- Passes the push of a gland nut to the rubber seal round a tether, inside a cable plug.
- The nut turns as it is tightened; the seal must not twist with it.
- Plug bore: 11 mm round the seal and for about 2.6 mm beyond its squeezed end, then wider for the nut's thread.
- Tether: 6.5 mm, passing through the middle.
- Measured from the seal's end when it is squeezed by 1 mm: the nut's end face, 14 mm thread with a 7.5 mm bore, stands at 8.5 mm. It can be tightened by another 1.5 mm later.
- Wet on the nut's side, with sewage.
- 100 a year.

Rubber grips whatever turns against it, so the nut needs something slippery to turn on. Acetal slides well on metal, doesn't rust, and can be turned from bar in small numbers.

The ring is a plain tube, 8.5 mm long, which sets the seal's 1 mm squeeze at the nut's normal position. Outside it measures 10.9 mm. That lets it slide in the 11 mm bore but leaves the rubber only 0.05 mm all round to creep into. The 7 mm bore clears the tether by 0.25 mm, so the ring doesn't rub it while the nut is tightened.

Both ends are alike, with 0.2 mm chamfers, and it can't be fitted the wrong way round.

The model, in build123d:

```python
"""Gland ring. Drives the tether's seal into its cone, and keeps the nut from twisting it."""

from build123d import *

PLUG_END = 70
SEAL_D, SEAL_L, SEAL_SQUEEZE, WEB_T, WEB_HOLE, NUT_GAP = 11, 9, 1, 2, 7, 1.5  # the tether's seal is shut in between a cone and a ring; its nut can go on by the gap


def half(*corners):
    """Half the section of a round piece, from corners (r, z) or (r, z, chamfer)."""
    spots, points = [Vector(c[0], 0, c[1]) for c in corners], []
    for k, (corner, spot) in enumerate(zip(corners, spots)):
        beside = (spots[k - 1], spots[(k + 1) % len(spots)])
        points += [spot + (other - spot).normalized() * corner[2] for other in beside] if len(corner) > 2 else [spot]
    return Face(Wire.make_polygon(points))


CONE = (28, 44)
SEAL_FROM = CONE[1] + WEB_T
GUARD_THREAD = 9
GLAND_RING_FROM, GLAND_RING_TO = SEAL_FROM + SEAL_L - SEAL_SQUEEZE, PLUG_END + NUT_GAP - GUARD_THREAD
bore = WEB_HOLE
outside = SEAL_D - 0.1
length = GLAND_RING_TO - GLAND_RING_FROM
edge = 0.2

with BuildPart() as piece:
    revolve(half((bore / 2, 0, edge), (outside / 2, 0, edge), (outside / 2, length, edge), (bore / 2, length, edge)), Axis.Z)

result = piece.part
```
